We want a screw that holds the crank on a hand mill's shaft and comes off by hand for washing, every time the mill is used.

Datum: the bottom of a round seat in the crank's hub, 21 mm wide and 1.5 mm deep. In its middle is the drive socket, 16 mm across with two flats 12 mm apart. The shaft's end lies 1.5 mm below the datum and is tapped M6 × 1, 14 mm deep. The screw must press on the hub, never on the shaft.

Fingers put about 2 N·m on it, which pulls the thread with some 1,700 N. There must be no loose pieces to lose in the sink. It gets wet but doesn't touch grain. 50,000 a year.

The socket is 16 mm wide, so an M6 screw needs a broad collar to reach the hub. A loose washer would get lost; the collar is therefore forged in one piece with the eye. It is 20 mm across, fits the 21 mm seat with 0.5 mm all round, and overlaps the socket by 2 to 4 mm. The back of the collar rises in a cone into the eye.

Drop forging in steel C10C suits this shape and the volume. Shank and collar are then turned and the thread cut, before tumbling and zinc plating.

The eye is closed and about 21 mm across, a good hold for finger and thumb. The shank is 13 mm long: 1.5 mm bridges the space above the shaft's end and 11.5 mm is left for the thread, which stops short of the bottom of the 14 mm tapping. At 1,700 N the core, near 18 mm², sees about 95 MPa.

The part in CadQuery (millimetres):

```python
"""Crank screw."""

from math import cos, radians, sin, tan
import cadquery as cq

CHAMFER = 0.8
CRANK_SCREW = dict(d=6, pitch=1, wire=5.4, thread=12, shank=13, flare=30, radius=8)
CAP_D = 20
CAP_T = 2
CAP_RISE = 3.5


def crank_screw_head():
    """Collar and closed eye, along +X from the face that bears on the crank."""
    flare, radius = radians(CRANK_SCREW["flare"]), CRANK_SCREW["radius"]
    wire = CRANK_SCREW["wire"]
    start = CAP_T - 0.5
    side = radius / tan(flare)
    eye = start + radius / sin(flare)  # centre of the eye
    mid = (radians(90) + flare) / 2

    path = (
        cq.Workplane("XY")
        .moveTo(start, 0)
        .lineTo(start + side * cos(flare), side * sin(flare))
        .threePointArc(
            (eye + radius * cos(mid), radius * sin(mid)),
            (eye + radius, 0),
        )
    )
    profile = cq.Plane(
        origin=(start, 0, 0), xDir=(0, 0, 1), normal=(cos(flare), sin(flare), 0)
    )
    half = cq.Workplane(profile).circle(wire / 2).sweep(path)

    # trim the leg at the middle plane, then mirror it
    below = cq.Workplane("XY").box(
        eye, wire, 2 * wire, centered=(False, False, True)
    ).translate((0, -wire, 0))
    loop = half.cut(below).mirror("XZ", union=True)

    cap = (
        cq.Workplane("XY")
        .polyline([(0, 0), (CAP_T + CAP_RISE, 0), (CAP_T, CAP_D / 2), (0, CAP_D / 2)])
        .close()
        .revolve(360, (0, 0, 0), (1, 0, 0))
    )
    return loop.union(cap)


shank = (
    cq.Workplane("YZ")
    .circle(CRANK_SCREW["d"] / 2)
    .extrude(-CRANK_SCREW["shank"])
    .faces("<X")
    .chamfer(CHAMFER)
)

result = crank_screw_head().union(shank)
```
